- Yearly number: 100,000. This is the body side of a toy's left leg, where the drive enters.
- Datum: hip axis on the joint of the leg's halves; x forward, y towards the body, z up, in mm.
- Torso: a flat at y = 10.5, in a recess of 39 radius round the hip.
- Hip axle: journal 17 in diameter from y = 7.6 to 10.45; behind it a flange 21.5 in diameter, down to y = 5.8, which must hold the leg on.
- Crank: axis at (24.7, 14.3), throw 3; its pin, 4.1 in diameter, reaches in to y = 5.4. It swings the leg 6° each way at 68 rpm, with about 9 N; a child who pushes the foot with 20 N puts up to 79 N on the pin.
- Outer half: posts 4.8 across for 2.6 screws, ending at the joint, at (-16, -70), (19, -49), (-19, -24); a lip 0.8 thick, 1.2 inside the leg's outline, reaches in to y = 1.
- Foot: top at z = -85.3; arches 11 wide and 3 thick at x = -13, y = 1.2 and -7.2, with openings 4.5 wide and 6 high.

The thigh's inner face is a flat at y = 9.7, 0.8 mm from the torso. Only a 23 mm pad round the hip comes closer, to 0.2 mm. The pad also lengthens the 17.2 mm bearing to 2.6 mm. The axle's flange sits 0.1 mm behind the wall, inside a ribbed cup, so the leg cannot pull off.

The crank pin circles while the leg only swings, so it runs in a slot that points at the hip. The slot is 4.25 mm wide and long enough for 3 mm of throw each way. The acetal pin touches the slot's flat side along a line, 3.2 mm long. With a joint modulus of 1460 MPa for acetal on ABS, 79 N peaks at √(79 × 1460 / (π × 3.2 × 2.05)) = 75 MPa. ABS begins to yield under such a line at about 1.8 × 42 = 76 MPa, so there is no reserve: a hard push on the foot may leave a slight dent. The pin then touches 2 × 79 / (π × 3.2 × 75) = 0.21 mm to each side of the line, so the dent is at most about 0.21² / (2 × 2.05) = 0.01 mm deep. The pin has 0.15 mm of play, so the slot still works and stays as drawn. The 9 N of walking gives 25 MPa, which the slot bears. The slot is a closed pocket with walls of about 1.2 mm, which keeps grease in.

ABS, injection moulded with 2 mm walls, gives all of this in one shot. Deep wells take the screws on this hidden side. A window and a peg at the ankle hold the foot's arch at y = 1.2; the other arch hangs in the outer half.

The part in CadQuery (millimetres):

```python
"""Left leg inner.

The hip axis is at x = -3, z = 120, and the joint of the halves at y = 0. The functions draw the half with y towards the body;
the last step mirrors it, so in the result the body lies towards -y.
"""

import math
import cadquery as cq


def spot(at, reach, angle):
    """The point of the side view (x, z) that lies so far from another, at that angle above +x."""
    return at[0] + reach * math.cos(math.radians(angle)), at[1] + reach * math.sin(math.radians(angle))


SCALE_PITCH = 3.2
SCALE_DEPTH = 0.35
LEG = [  # from the top of the thigh to the ankle, front end first, with the leg in the middle of its swing
    (2, 157.7, -8, 157.7, 1, 0.50, 2.0, 2.0),
    (12, 155, -18, 155, 4, 0.50, 2.0, 2.0),
    (23, 148, -29, 148, 7, 0.50, 2.0, 2.0),
    (31, 137, -37, 137, 11, 0.50, 2.0, 2.0),
    (35, 120, -41, 120, 14, 0.50, 1.9, 2.1),
    (31, 104, -37, 104, 14, 0.50, 2.0, 2.2),
    (29, 90, -28, 92, 12, 0.50, 2.1, 2.1),
    (34, 76, -19, 83, 12, 0.45, 2.1, 2.1),
    (26, 65, -21, 75, 13, 0.52, 2.0, 2.1),
    (9, 56, -25, 63, 12, 0.56, 2.0, 2.2),
    (-3, 47, -30, 49, 11.5, 0.48, 2.2, 2.1),
    (-4, 40, -27.5, 41, 12.5, 0.50, 2.4, 2.4),
    (-2, 34, -29, 34, 14.5, 0.50, 2.6, 2.6)]
LEG_INSIDE = [(2, 4), (9, 6), (11, 8), (11, 9), (11, 9), (11, 8), (11, 5), (9, 3), (12, 2.4), (11, 2.2), (7, 2.2), (7.5, 2.4), (9, 2.6)]  # half width and fullness of the inner half, row by row
LEG_INSIDE_FOLDS = [(-25.5, 54, -24, 44, 3.4, 5.5)]  # the dewclaw
LEG_WALL = 2.0
DRAFT = 0.6
RIB = 1.1
REACH = 45
SKIRT = 2.5
SHUT_DRAFT = 3  # of a hidden window or end face, along which the halves of a mould shut on each other
VESTIGE = 0.5  # what a trimmed gate may stand proud; a flat or a pocket makes room for it
LIP, LIP_HIGH, LIP_PLAY = 0.8, 1.0, 0.1  # the stepped lip that lines two halves up
SCREW_CLEAR, SCREW_WELL, SCREW_FLOOR = 2.9, 5.4, 2.0  # pan-head tapping screws for plastics
WELL_WALL = 1.1
HIP = (-3, 120)
HIP_FLAT = 28.5
HIP_RIBS = (90, 150, 210, 270, 330)
JOURNAL_D = 17
JOURNAL_PLAY = 0.2
HIP_FLANGE = 21.5
CRANK_ANGLE, CRANK_REACH, THROW = 30, 28.5, 3
SWING = math.degrees(math.atan2(THROW, CRANK_REACH))
CRANK_Y = 33.6
CRANK_PIN = 4.1
LEG_Y, LEG_FLAT, FOOT_Y = 39, 9.7, 42
LEG_SCREWS = [(-19, 50), (16, 71), (-22, 96)]
ROLLER_D = 15
ROLLER_UP = 1
FOOT_AHEAD, ANKLE_HIGH = 8, 28
FOOT_DROP = (HIP[1] - ROLLER_D / 2 - FOOT_AHEAD * math.sin(math.radians(SWING))) / math.cos(math.radians(SWING))
FOOT = cq.Vector(HIP[0] + FOOT_AHEAD, 0, HIP[1] - FOOT_DROP - ROLLER_UP)
ARCH_X = -21
ARCH_Z = 4.2
ARCH_T = 3
ARCH_PEG = 4.2
ARCH_HIGH = 6
ARCH_HALF = 5.5


def clamp(value, low=0.0, high=1.0):
    return min(max(value, low), high)


def running(gaps):
    """The running total of these gaps, from 0."""
    total = [0]
    for gap in gaps:
        total.append(total[-1] + gap)
    return total


def passed(run, s):
    """How many marks of a running total lie no further than s."""
    return sum(mark <= s for mark in run)


def eased(rows, step, multiple=2):
    """Rows at even steps, on curves that pass through the given ones and never overshoot them."""
    gaps = [math.hypot((math.dist(a[:2], b[:2]) + math.dist(a[2:4], b[2:4])) / 2, 0.7 * (b[4] - a[4])) for a, b in zip(rows, rows[1:])]
    rates = [[(v - u) / h for u, v in zip(a, b)] for a, b, h in zip(rows, rows[1:], gaps)]
    slopes = [rates[0], *([2 * p * q / (p + q) if p * q > 0 else 0 for p, q in zip(a, b)] for a, b in zip(rates, rates[1:])), rates[-1]]
    run, count, out = running(gaps), max(round(sum(gaps) / step / multiple), 3) * multiple, []
    for i in range(count + 1):
        s = run[-1] * i / count
        k = min(passed(run, s), len(gaps)) - 1
        t, h = (s - run[k]) / gaps[k], gaps[k]
        out.append([(1 + 2 * t) * (1 - t) ** 2 * a + t * (1 - t) ** 2 * h * p + t * t * (3 - 2 * t) * b + t * t * (t - 1) * h * q
                    for a, b, p, q in zip(rows[k], rows[k + 1], slopes[k], slopes[k + 1])])
    return out


def inset(rows, wall):
    """The rows of the room that a wall leaves inside a body."""
    fine, out = eased(rows, 0.4), []
    widest = [(r[0] + (r[2] - r[0]) * r[5], r[1] + (r[3] - r[1]) * r[5]) for r in fine]
    across = [cq.Vector(r[2] - r[0], r[3] - r[1]).normalized() for r in fine]
    run = running(abs(u.x * (b[1] - a[1]) - u.y * (b[0] - a[0])) for a, b, u in zip(widest, widest[1:], across))
    for i in range(401):
        s = wall + (run[-1] - 2 * wall) * i / 400
        k = passed(run, s) - 1
        r = [a + (b - a) * (s - run[k]) / (run[k + 1] - run[k]) for a, b in zip(fine[k], fine[k + 1])]
        a, b, u = fine[max(k - 5, 0)], fine[min(k + 6, len(fine) - 1)], cq.Vector(r[2] - r[0], r[3] - r[1]).normalized()
        top, bottom = (wall / max(abs(u.cross(cq.Vector(b[j] - a[j], b[j + 1] - a[j + 1]).normalized()).z), 0.3) for j in (0, 2))
        length = math.dist(r[:2], r[2:4])
        width = min(q[4] - math.sqrt(wall ** 2 - (t - s) ** 2) for q, t in zip(fine, run) if abs(t - s) < wall)
        if width > 1 and length - top - bottom > 3:
            middle = clamp((r[5] * length - top) / (length - top - bottom), 0.2, 0.8)
            out.append((r[0] + u.x * top, r[1] + u.y * top, r[2] - u.x * bottom, r[3] - u.y * bottom, width, middle, r[6], r[7]))
    return [*out[:-2:3], out[-1]]


def contour(row, count):
    """Points at even steps round a row's section: (distance from its first end, half width). It leaves the parting with 3 degrees of draft."""
    length, (width, middle, full_a, full_b) = math.dist(row[:2], row[2:4]), row[4:8]
    fine = []
    for k in range(-60, 61):
        full, reach = (full_a, middle * length) if k < 0 else (full_b, (1 - middle) * length)
        turn = math.pi / 2 * k / 60
        size = (abs(math.sin(turn)) ** full + abs(math.cos(turn)) ** full) ** (-1 / full)
        y, s = width * size * math.cos(turn), size * math.sin(turn)
        fine.append((middle * length + s * (reach - min(0.055 * y, reach / 2)), y))
    run, out = running(math.dist(a, b) for a, b in zip(fine, fine[1:])), []
    for j in range(count + 1):
        s = run[-1] * j / count
        i = min(passed(run, s), len(fine) - 1)
        t = (s - run[i - 1]) / (run[i] - run[i - 1])
        out.append(tuple(a + (b - a) * t for a, b in zip(fine[i - 1], fine[i])))
    return out


def swell(folds, x, z):
    """How far the folds lift the skin at (x, z)."""
    lift = 0
    for x0, z0, x1, z1, radius, height in folds:
        t = clamp(((x - x0) * (x1 - x0) + (z - z0) * (z1 - z0)) / ((x1 - x0) ** 2 + (z1 - z0) ** 2))
        lift += height * math.exp(-(math.dist((x, z), (x0 + t * (x1 - x0), z0 + t * (z1 - z0))) / radius) ** 2)
    return lift


def net(rows, folds, pitch, scales=None):
    """The control points of a left half body, row by row, with a skirt past the parting.
    scales(y, z) is the depth of the grooves that run both ways between the scales."""
    out = []
    rows = eased(rows, pitch / 4, 4) if scales else eased(rows, pitch)
    girths = sorted(0.65 * math.dist(r[:2], r[2:4]) + 1.2 * r[4] for r in rows)
    count = max(round(girths[len(rows) * 2 // 3] / pitch), 4) * 3 if scales else max(round(girths[len(rows) * 2 // 3] / pitch), 12)
    for i, r in enumerate(rows):
        if scales and i % 4 == 0 and 0 < i < len(rows) - 1:  # the flat top of a scale needs no row
            continue
        u, line, points = cq.Vector(r[2] - r[0], r[3] - r[1]).normalized(), contour(r, count), []
        lean = cq.Vector(0, 0)
        if i in (0, len(rows) - 1):  # the end faces have draft
            other, lean = rows[1 if i == 0 else -2], cq.Vector(-u.y, u.x)
            lean = lean * math.copysign(0.012, lean.dot(cq.Vector(other[0] + other[2] - r[0] - r[2], other[1] + other[3] - r[1] - r[3])))
        fineness = clamp(math.dist(line[0], line[1]) / pitch * 6 - 0.6)
        for j, (s, y) in enumerate(line):
            a, b, x, z = line[max(j - 1, 0)], line[min(j + 1, count)], r[0] + u.x * s, r[1] + u.y * s
            ns, ny = (a[1] - b[1]) / math.dist(a, b), (b[0] - a[0]) / math.dist(a, b)
            sunk = scales(y, z) * clamp(r[4] / 5) if scales else 0
            if i % 4 != 2:  # between the grooves that go round
                sunk *= 1.3 * fineness * (j % 3 == 0) * clamp((ny - 0.35) / 0.25) * clamp(y / 4 - 0.8)
            s, y = s - sunk * ns, y - sunk * ny * clamp(y / 3) + swell(folds, x, z) * clamp(y / 6)
            points.append((r[0] + u.x * s + lean.x * y, y, r[1] + u.y * s + lean.y * y))
        skirts = [(p[0] + way * u.x * 0.2 - lean.x * SKIRT, -SKIRT, p[2] + way * u.y * 0.2 - lean.y * SKIRT) for p, way in ((points[0], -1), (points[-1], 1))]
        out.append([skirts[0], *points, skirts[1]])
    return out


def curve(points):
    """The quadratic B-spline of these control points: it touches the sides of their polygon halfway."""
    sides = [b - a for a, b in zip(points, points[1:])]
    touched = [points[0], *((a + b) * 0.5 for a, b in zip(points[1:-2], points[2:-1])), points[-1]]
    tangents = [sides[0] * 2, *sides[1:-1], sides[-1] * 2]
    return cq.Edge.makeSpline(touched, tangents, parameters=[float(i) for i in range(len(touched))], scale=False)


def section(points, parts):
    """The smooth curve of these control points, in so many edges, closed by a line."""
    points = [cq.Vector(*p) for p in points]
    cuts = [round(len(points) * k / parts) for k in range(parts + 1)]
    joint = lambda i: [(points[i - 1] + points[i]) * 0.5] if 0 < i < len(points) else []
    runs = [joint(a) + points[a:b] + joint(b) for a, b in zip(cuts, cuts[1:])]
    return cq.Wire.assembleEdges([*(curve(run) for run in runs), cq.Edge.makeLine(points[-1], points[0])])


def lofted(points, ruled=False):
    """The solid through a net's sections."""
    return cq.Solid.makeLoft([section(row, max(len(row) // 24, 1) if ruled else 1) for row in points], ruled)


def beyond():
    """All that lies past the parting of a left half."""
    return cq.Solid.makeBox(700, 60, 500, cq.Vector(-350, -60, -100))


def skin(rows, folds, scales, pitch=SCALE_PITCH):
    """A left half body with its folds and scales."""
    return lofted(net(rows, folds, pitch, scales), True).cut(beyond())


def room(rows, wall, folds, step=3.5):
    """The room inside a left half body. It follows the broad folds and runs past the parting."""
    return lofted(net(inset(rows, wall), folds, step))


def rim(rows, wall, y0, y1):
    """A slab from y0 to y1 with the outline of that room on the parting."""
    lines = eased(inset(rows, wall), 3.5)
    first, second = ([cq.Vector(r[i], y0, r[i + 1]) for r in lines] for i in (0, 2))
    outline = cq.Wire.assembleEdges([
        cq.Edge.makeSpline(first),
        cq.Edge.makeLine(first[-1], second[-1]),
        cq.Edge.makeSpline(second[::-1]),
        cq.Edge.makeLine(second[0], first[0])])
    return cq.Solid.extrudeLinear(outline, [], cq.Vector(0, y1 - y0, 0))


def belt(circles, y, grow=0.0):
    """The outline that a belt takes round circles (x, z, radius), anticlockwise."""
    circles = [(x, z, r + grow) for x, z, r in circles]
    pairs = list(zip(circles, circles[1:] + circles[:1]))
    ways = [math.atan2(b[1] - a[1], b[0] - a[0]) + math.asin((a[2] - b[2]) / math.dist(a[:2], b[:2])) for a, b in pairs]
    on = lambda c, way: cq.Vector(c[0] + c[2] * math.sin(way), y, c[1] - c[2] * math.cos(way))
    edges = []
    for (a, b), way, onward in zip(pairs, ways, ways[1:] + ways[:1]):
        turn = (onward - way) % math.tau
        edges += [cq.Edge.makeLine(on(a, way), on(b, way)), cq.Edge.makeThreePointArc(on(b, way), on(b, way + turn / 2), on(b, onward))]
    return cq.Wire.assembleEdges(edges)


def block(circles, y0, y1, draft=DRAFT, grow=0.0):
    """That outline, grown by an offset, from y0 to y1; it widens toward y1 by the draft."""
    if not draft:
        return cq.Solid.extrudeLinear(belt(circles, y0, grow), [], cq.Vector(0, y1 - y0, 0))
    return cq.Solid.makeLoft([belt(circles, y0, grow), belt(circles, y1, grow + abs(y1 - y0) * math.tan(math.radians(draft)))], True)


def oblong(x0, x1, z0, z1, r=0.3):
    return [(x0 + r, z0 + r, r), (x1 - r, z0 + r, r), (x1 - r, z1 - r, r), (x0 + r, z1 - r, r)]


def rib(a, b, y0, y1, thick=RIB, draft=DRAFT):
    return block([(*a, thick / 2), (*b, thick / 2)], y0, y1, draft)


def post(at, d, y0, y1, draft=DRAFT):
    """A round post that is d across at y0."""
    plane, high = cq.Plane(origin=(at[0], y0, at[1]), xDir=(0.6, 0, 0.8), normal=(0, y1 - y0, 0)), abs(y1 - y0)
    if draft:
        solid = cq.Solid.makeCone(d / 2, d / 2 + high * math.tan(math.radians(draft)), high)
    else:
        solid = cq.Solid.makeCylinder(d / 2, high)
    return solid.moved(cq.Location(plane))


def hole(at, d, y0, y1):
    return post(at, d, y0, y1, 0)


def spokes(at, inner, outer, y0, y1, angles=HIP_RIBS):
    return [rib(spot(at, inner, angle), spot(at, outer, angle), y0, y1) for angle in angles]


def screw_boss(at):
    """The boss round a screw's well."""
    return post(at, SCREW_WELL + 2 * WELL_WALL, 0, REACH)


def screw_hole(at):
    return hole(at, SCREW_CLEAR, -1, SCREW_FLOOR + 0.3)


def screw_well(at):
    return post(at, SCREW_WELL, SCREW_FLOOR, REACH + 5)


def hollowed(outside, inside):
    """A half body with a room sunk into its parting face."""
    body, hollow = cq.Workplane(obj=outside), cq.Workplane(obj=inside.cut(beyond()))
    parting = cq.Compound.makeCompound(body.faces("<Y").vals()).cut(*hollow.faces("<Y").vals())
    faces = [*body.faces("not <Y").vals(), *hollow.faces("not <Y").vals(), *parting.Faces()]
    return cq.Solid.makeSolid(cq.Shell.makeShell(faces))


def lip(rows, wall):
    """The slab that the room turns into the rebate for the other half's lip."""
    return rim(rows, wall - LIP - LIP_PLAY, -1.4, LIP_HIGH + 0.15)


LEG_ROWS = [*LEG[:-1], (FOOT.x - 6.5, FOOT.z + ANKLE_HIGH + 0.05, FOOT.x - 34.5, FOOT.z + ANKLE_HIGH + 0.05, *LEG[-1][4:])]
LEG_INSIDE_ROWS = [(*row[:4], width, 0.5, full, full) for row, (width, full) in zip(LEG_ROWS, LEG_INSIDE)]


def leg_scales(y, z):
    return SCALE_DEPTH * 0.6 * clamp(1 + (80 - z) / 10, clamp((7 - y) / 4))


def ankle_peg(grow=0.0):
    return block(oblong(ARCH_X - ARCH_PEG / 2, ARCH_X + ARCH_PEG / 2, ANKLE_HIGH + 0.4, ANKLE_HIGH + ARCH_HIGH - 0.1, 0.6), 0.2 - grow / 2, 20, grow=grow).translate(FOOT)


def ankle_window(middle):
    """Where an arch of the foot enters this half of the leg, and hangs on its peg."""
    window = block(oblong(ARCH_X - ARCH_HALF - 0.3, ARCH_X + ARCH_HALF + 0.3, ANKLE_HIGH - 1, ANKLE_HIGH + ARCH_HIGH + 0.8), middle + ARCH_Z + ARCH_T / 2 + 0.2, -2, SHUT_DRAFT)
    return window.translate(FOOT).cut(ankle_peg())


def thigh_flat(y):
    """The inside of the thigh is flat down to the knee."""
    return block([(-60, 89, 1), (60, 73, 1), (60, 170, 1), (-60, 170, 1)], y, 20, 0)


def crank_slot(y0, y1, width, draft=DRAFT):
    return rib(spot(HIP, CRANK_REACH - THROW - 0.1, CRANK_ANGLE), spot(HIP, CRANK_REACH + THROW + 0.1, CRANK_ANGLE), y0, y1, width, draft)


def inner_leg():
    outside = skin(LEG_INSIDE_ROWS, LEG_INSIDE_FOLDS, leg_scales)
    outside = outside.cut(thigh_flat(LEG_FLAT))
    outside = outside.fuse(hole(HIP, JOURNAL_D + 6, LEG_FLAT - 0.5, LEG_Y - HIP_FLAT - 0.2)).clean()
    outside = outside.cut(
        crank_slot(LEG_Y - CRANK_Y - 0.5, 12, CRANK_PIN + 0.15),
        crank_slot(LEG_FLAT - 0.8, LEG_FLAT + 0.2, CRANK_PIN, 45),
        *(screw_well(at) for at in LEG_SCREWS)).clean()

    inside = room(LEG_INSIDE_ROWS, LEG_WALL, LEG_INSIDE_FOLDS)
    inside = inside.cut(thigh_flat(LEG_FLAT - LEG_WALL))
    inside = inside.fuse(lip(LEG_ROWS, LEG_WALL)).clean()
    inside = inside.cut(
        *(screw_boss(at) for at in LEG_SCREWS),
        ankle_peg(0.15),
        crank_slot(LEG_Y - CRANK_Y - 1.7, 12, CRANK_PIN + 2.6)).clean()
    cup, top = HIP_FLANGE + 0.4 + 2 * VESTIGE, LEG_FLAT - LEG_WALL - 3  # the ribbed cup round the hip axle's flange
    inside = inside.cut(
        post(HIP, cup + 2.6, top, 12).cut(post(HIP, cup, 13, 0)),
        *spokes(HIP, cup / 2 + 0.9, 22, top + 0.3, 12)).clean()

    return hollowed(outside, inside).cut(
        ankle_window(LEG_Y - FOOT_Y),
        hole(HIP, JOURNAL_D + JOURNAL_PLAY, 5, 20),
        *(screw_hole(at) for at in LEG_SCREWS)).clean()


result = cq.Workplane(obj=inner_leg()).mirror("XZ")
```
